Design the coupling between a gearmotor and the side brush that hangs under it on a floor-scrubbing robot. All heights are measured down from the underside of the motor's bracket. The motor shaft is 12 mm across, ends at 26 mm and has a 4 mm cross hole at 15 mm; screw heads on a 42 mm circle reach down to 5 mm. The bought brush has a hexagon socket, 24.2 mm across flats, from 21 to 41 mm, and below it a 9 mm thick web with a 9 mm centre hole. Torque is 5 N m, 10 N m at peak. The brush is replaced often, from below, while the coupling stays on the motor. Dirty water and detergent reach everything. The yearly need is 600.

The brush's socket settles the outside: a hexagon 24 mm across flats. I saw it from stainless 304 hexagon bar, which resists the detergent and leaves no drive faces to mill. It runs from 7 to 41 mm, so it clears the screw heads by 2 mm and fills the whole depth of the socket.

A 12 mm bore goes down to 27 mm, 1 mm past the shaft's end, and leaves 6 mm of wall at the flats. A 4 mm hole right across at 15 mm takes a spring pin. At 10 N m each side of the pin carries 10 / 0.012 = 833 N. The pin sits above the brush, so changing a brush doesn't disturb it.

Below the bore the remaining 14 mm is tapped M8. One screw through the brush's web draws the brush up against the hub's end; the hexagon carries the torque and the screw only the weight.

The part in CadQuery (millimetres):

```python
"""Brush hub."""

import math
import cadquery as cq

BRUSH_SHAFT = 12


def polar(diameter, count, start=0):
    return [(diameter / 2 * math.cos(a), diameter / 2 * math.sin(a)) for a in (math.radians(start + 360 * k / count) for k in range(count))]


BRUSH_HUB, HUB_PIN = (24, -41, -7, -27), (4, -15)  # across flats, bottom, top, floor of the bore; diameter, z


def make_brush_hub():
    across, bottom, top, floor = BRUSH_HUB
    hub = (
        cq.Workplane("XY", origin=(0, 0, bottom))
        .polyline(polar(across / math.cos(math.pi / 6), 6, 30))
        .close()
        .extrude(top - bottom)
        .faces(">Z")
        .workplane()
        .cboreHole(8, BRUSH_SHAFT, top - floor)
    )
    pin = cq.Workplane("YZ", origin=(0, 0, HUB_PIN[1])).circle(HUB_PIN[0] / 2).extrude(across, both=True)
    return hub.cut(pin)


result = make_brush_hub()
```
